Two of these wheels pull a 6.1 kg robotic mower over wet lawns and up slopes of 25%. The axle is 99 mm above the lawn, and the body's wheel arch has a radius of 104 mm about it.

Measure outward along the axle from the hub's shoulder. The hub is a hexagon that reaches from -15.5 mm, where it is 26 mm across flats, to the shoulder, where a draft of 0.75° a side leaves 25.6 mm. A 16.4 mm pilot, 2 mm long, and an M16 stub follow. A washer of 30 mm and a nut clamp the wheel against the shoulder.

A round cap closes the outside. Its skirt is 176.6 mm across and starts at 7 mm, where its edge is bevelled to 175.8 mm. A bead on it, 177.6 mm across, lies between 8.8 and 9.8 mm. The cap must snap in and come out again.

Each wheel carries about 23 N and must take 3 N m when blocked. Mud, sun and stones are normal. Plan for 100,000 a year.

Grip and low cost lead here. Polypropylene, in a grade stabilised against sunlight, is tough and sheds mud, and one moulding can include tread, web and hub socket.

The wheel is 198 mm over its lugs, which leaves 5 mm to the arch. Two rows of 15 lugs stand 7 mm out of a 29 mm wide rim. The rows are staggered, so one lug after another meets the ground. The mould parts between them, in the plane of the web.

The web is 3 mm thick. Ribs and a ring on its inner side carry load from the rim to the socket and leave the outside free for the cap.

The hexagon socket is 12 mm deep. At 3 N m its faces bear only about 2 MPa, so plain polypropylene is enough and the nut need not transmit torque by friction.

A small ledge in the rim, 174.4 mm across, stops the cap's skirt with 0.7 mm of overlap all round. At 176 mm it would miss the skirt's end, and the cap would go 0.2 mm too deep and wedge on its bevel. A bead holds the cap with about 0.35 mm of overlap and is low enough to be stripped off the core. The same half of the mould encloses the rim's outside, so its outer ring must draw back 15 mm before the core does, to let the rim stretch.

The gap round the cap shrinks to 0.15 mm at the bead, so no tool gets under the skirt that way. The rim therefore has a slot right through its wall between two outer lugs, 8 mm wide and 11 mm deep from the outer face. That leaves 2 mm under the skirt for a screwdriver. The slot lies off the middle of the gap between the lugs, where an inner lug would stop the screwdriver before the cap's bead is out. The mould's core forms the slot and draws out of it along the axle. Some mud and water get in through it, and the water runs out again.

The part in CadQuery (millimetres):

```python
"""Drive wheel. Z runs outward from the rim's inner face; the hub's shoulder is at z = 13."""

import math
import cadquery as cq

AXLE_Z = 99  # also the radius over the lugs
WALL = 3
HUB_AF = 26
STUB_D = 16
STUB_PILOT_D = 16.4
WHEEL_W = 29
RIM_R = 92
RIM_BORE_R = 88.9
WEB_Z = (WHEEL_W - WALL) / 2
LUGS, LUG_W, LUG_T, RIBS = 15, 11, 4.4, 6
CAP_SKIRT_Z = 20
CAP_SLOT = (8, 11)  # width, and depth from the rim's outer face


def slope(degrees):
    return math.tan(math.radians(degrees))


def post(d, z0, z1, draft=0.75):
    """A round boss or hole, d across at z0 and narrowing by its draft toward z1."""
    height = abs(z1 - z0)
    way = cq.Vector(0, 0, 1 if z1 > z0 else -1)
    return cq.Solid.makeCone(d / 2, d / 2 - height * slope(draft), height, cq.Vector(0, 0, z0), way)


def prism(sketch, z0, z1, draft=1.0):
    """The sketch at z0, narrowing by its draft toward z1."""
    solid = sketch.extrude(abs(z1 - z0), taper=draft)
    if z1 < z0:
        solid = solid.mirror("XY")
    return solid.translate((0, 0, z0))


def oblong(w, h):
    return cq.Workplane("XY").rect(w, h)


def hexagon(across):
    return cq.Workplane("XY").polygon(6, across / math.cos(math.radians(30)))


def polar(tool, radius, count, start=0):
    """Copies of the tool around Z, the first at the start angle."""
    shape = tool.val()
    return cq.Workplane("XY").polarArray(radius, start, 360, count).eachpoint(lambda loc: shape.moved(loc))


mid, bead = WHEEL_W / 2, CAP_SKIRT_Z + 3
wheel = (
    cq.Workplane("XZ")
    .polyline([
        (STUB_D / 2 + 0.35, WEB_Z), (RIM_BORE_R - 0.3, WEB_Z), (RIM_BORE_R, 0), (RIM_R - 0.5, 0), (RIM_R, mid), (RIM_R - 0.5, WHEEL_W - 0.8),
        (RIM_R - 1.3, WHEEL_W), (RIM_BORE_R + 0.2, WHEEL_W), (RIM_BORE_R - 0.45, bead + 1.5), (RIM_BORE_R - 0.45, bead + 0.5), (RIM_BORE_R, bead),
        (RIM_BORE_R, CAP_SKIRT_Z), (RIM_BORE_R - 1.7, CAP_SKIRT_Z), (RIM_BORE_R - 1.8, WEB_Z + WALL), (STUB_D / 2 + 0.35, WEB_Z + WALL),
    ])
    .close()
    .revolve(360, (0, 0, 0), (0, 1, 0))
)

# ribs on the inner side, tied by a ring
wheel = (
    wheel.union(polar(prism(oblong(41, 2.2), WEB_Z + 1, 3), RIM_BORE_R - 19, 2 * RIBS))
    .union(cq.Workplane(obj=post(102, WEB_Z + 1, 2, 1)))
    .cut(cq.Workplane(obj=post(97.4, 2, WEB_Z, 1)))
    .union(polar(prism(oblong(36, 2.2), WEB_Z + 1, 3), 32, RIBS, 30))
)

wheel = (
    wheel.union(prism(hexagon(HUB_AF + 5.6), WEB_Z + 1, 1))
    .cut(prism(hexagon(HUB_AF + 0.2), 1, WEB_Z, 0.75))
    .cut(cq.Workplane("XY", origin=(0, 0, WEB_Z)).circle((STUB_PILOT_D + 0.3) / 2).extrude(WALL))
)

lug = [(RIM_R - 2, -LUG_T / 2 - 0.6), (AXLE_Z, -LUG_T / 2 + 0.6), (AXLE_Z, LUG_T / 2 - 0.6), (RIM_R - 2, LUG_T / 2 + 0.6)]
for way, first in ((1, -90), (-1, -90 + 180 / LUGS)):  # two staggered rows of lugs
    tooth = prism(cq.Workplane("XY").polyline(lug).close(), mid, mid + way * LUG_W)
    wheel = wheel.union(polar(tooth, 0, LUGS, first))

# a screwdriver gets under the cap here, and swings past the inner lugs
slot = prism(oblong(12, CAP_SLOT[0]), WHEEL_W, WHEEL_W - CAP_SLOT[1])
wheel = wheel.cut(slot.translate((RIM_R - 2, 0, 0)).rotate((0, 0, 0), (0, 0, 1), -90 + 90 / LUGS))

result = wheel
```
